A removable steel panel closes the back of a robot's cable column. The inside is held 10 mbar below room pressure, and the joint between panel and column must not leak.

- Panel: flat, 76 x 353 mm, corner radius 3.
- Column window: 52 x 327 mm, centred across the panel; its lower edge lies 9 above the panel's.
- Ten bosses, Ø7 and 0.7 high, stand on the column and carry the panel's screws. They lie 32.5 either side of the middle, the first pair 14 above the panel's lower edge, then every 81.5.
- The bosses stop the panel, so the seal fills a gap of 0.7 mm.
- It must survive the panel being taken off for service.
- 400 a year.

With the gap fixed at 0.7 mm, a 1 mm sheet is squeezed by 30 %. That suits soft closed-cell foam (open-cell foam would let air through at so light a squeeze), which follows a milled face and a thin panel with little force.

The gasket is die cut in one piece, so it has no joints at the corners. It takes the panel's outline, with an opening of 52 x 323. On the column it rests on a land 12 mm wide at the sides, 9 at the bottom and 17 at the top.

The ten holes are Ø7.5, a quarter of a millimetre clear of the bosses all round. The foam thus never gets under the panel's hard stops, and the bosses hold the gasket in place while the panel goes on. Beside each hole, 1.75 mm of foam remains outside and at least 2.75 mm inside.

CAD program (build123d, mm):

```python
"""Panel gasket, lying flat. Heights run along Y, with the panel's lower edge at Y = 28; WINDOW is the gasket's own opening, which starts 13 above that edge."""

import math
from build123d import *

UP = (Align.CENTER, Align.CENTER, Align.MIN)


def oblong(width, heights, radius):
    return [(-width / 2, heights[0], radius), (width / 2, heights[0], radius), (width / 2, heights[1], radius), (-width / 2, heights[1], radius)]


WINDOW_W = 52
WINDOW_Z = (41, 364)
GASKET_T = 1
PANEL_W = 76
PANEL_Z = (28, 381)
PANEL_CORNERS, WINDOW_CORNERS = oblong(PANEL_W, PANEL_Z, 3), oblong(WINDOW_W, WINDOW_Z, 5)
PANEL_BOSS_D = 7
GASKET_HOLE = PANEL_BOSS_D + 0.5
PANEL_SCREWS = [(y, 42 + 81.5 * k) for k in range(5) for y in (-32.5, 32.5)]


def figure(corners, plane=Plane.XY):
    """A closed outline; a third number rounds its corner."""
    clockwise = sum(a[0] * b[1] - b[0] * a[1] for a, b in zip(corners, corners[1:] + corners[:1])) < 0
    with BuildSketch(plane) as sketch:
        Polygon(*[c[:2] for c in (corners[::-1] if clockwise else corners)], align=None)
        for x, y, radius in (c for c in corners if len(c) > 2):
            fillet(sketch.vertices().sort_by_distance((x, y, 0))[0], radius)
    return sketch.sketch


def rise(sketch, height, taper=0, mode=Mode.ADD):
    """Extrudes a level sketch up or down; a taper narrows it on the way."""
    way = (0, 0, math.copysign(1, height))
    with BuildPart() as prism:
        extrude(sketch, amount=abs(height), dir=way)
        if taper:
            draft([f for f in prism.faces() if abs(f.normal_at().Z) < 0.1], Plane(origin=sketch.face().center(), z_dir=way), taper)
    add(prism.part, mode=mode)


def round_bar(d, low, high, points=((0, 0),), mode=Mode.ADD):
    with Locations(*[(x, y, low) for x, y in points]):
        Cylinder(d / 2, high - low, align=UP, mode=mode)


def panel_outline():
    return figure(PANEL_CORNERS)


with BuildPart() as gasket:
    rise(panel_outline(), GASKET_T)
    rise(figure(WINDOW_CORNERS), GASKET_T, mode=Mode.SUBTRACT)
    round_bar(GASKET_HOLE, 0, GASKET_T, PANEL_SCREWS, Mode.SUBTRACT)

result = gasket.part
```
